A robot's cables and air line enter through a cast tunnel at the back of its base. A panel closes the tunnel's mouth and carries the connectors. The datum is the centre of the four fixing threads.

- Threads: M6, at 103 mm to each side and 28 mm above and below
- Opening: 95 mm to each side, 38 mm up and 45 mm down to the floor plate, which the panel must not touch
- Casting's outline: 115 mm to each side, 51 mm up
- To carry: one M63 power socket, one M32 signal socket, two M20 fittings, all with hexagon lock nuts 6 mm wider across flats than the thread; one self-clinching M5 earth stud
- Plugging forces by hand; clean cell
- 300 a year

The panel is flat with round holes, so it is laser-cut from 3 mm DC01. It measures 224 × 84 mm. That covers the opening's sides, stays inside the casting's outline and ends 3 mm above the floor plate.

The lock nuts decide the layout. The M63 nut is 80 mm across its corners and the M32 nut 44 mm. With their centres 68 mm apart, 6 mm remain between the corners. A corner of the M63 nut that points straight down would end only 0.2 mm above the floor plate, and the holes' play of 0.5 mm would let it touch. This nut is therefore set with a flat downward, which leaves 5.5 mm. The two M20 fittings stand one above the other at the far end, 36 mm apart, with the same 6 mm between their nuts. Each connector hole is 0.4 mm over its thread.

The earth stud's 5 mm hole sits above the gap between the two large sockets, clear of both nuts. The cut edges are tumbled, because hands reach here to plug in, and the sheet is powder coated. The earth stud's hole and a circle of 14 mm round it are masked on both faces, because the stud must clinch into bare steel to hold and to earth the panel.

The model, in CadQuery, has the M63 nut's setting, the powder coating and the masking as comments:

```python
"""Connector panel."""

import cadquery as cq

CLEAR = {3: 3.4, 4: 4.5, 5: 5.5, 6: 6.6, 8: 9, 10: 11, 12: 13.5, 16: 17.5, 20: 22}


def four(x, y):
    return [(x, y), (-x, y), (-x, -y), (x, -y)]


PANEL, PANEL_R, PANEL_T, PANEL_SCREWS = (224, 84), 6, 3, four(103, 28)
POWER_AT, SIGNAL_AT, AIR_AT, GLAND_AT = (-48, -5), (20, -5), (64, -22), (64, 14)
PANEL_HOLES = [(POWER_AT, 63), (SIGNAL_AT, 32), (AIR_AT, 20), (GLAND_AT, 20)]  # the M63 nut is set with a flat downward, as a corner could touch the floor plate
PANEL_EARTH = (-5, 29)  # the sheet is powder coated, but for this hole and a circle of 14 round it, masked on both faces
PANEL_CUTOUTS = [*[(at, d + 0.4) for at, d in PANEL_HOLES], *[(at, CLEAR[6]) for at in PANEL_SCREWS], (PANEL_EARTH, 5)]

panel = cq.Workplane("XY").rect(*PANEL).extrude(PANEL_T).edges("|Z").fillet(PANEL_R)
holes = cq.Workplane("XY")
for at, d in PANEL_CUTOUTS:
    holes = holes.moveTo(*at).circle(d / 2)

result = panel.cut(holes.extrude(PANEL_T))
```
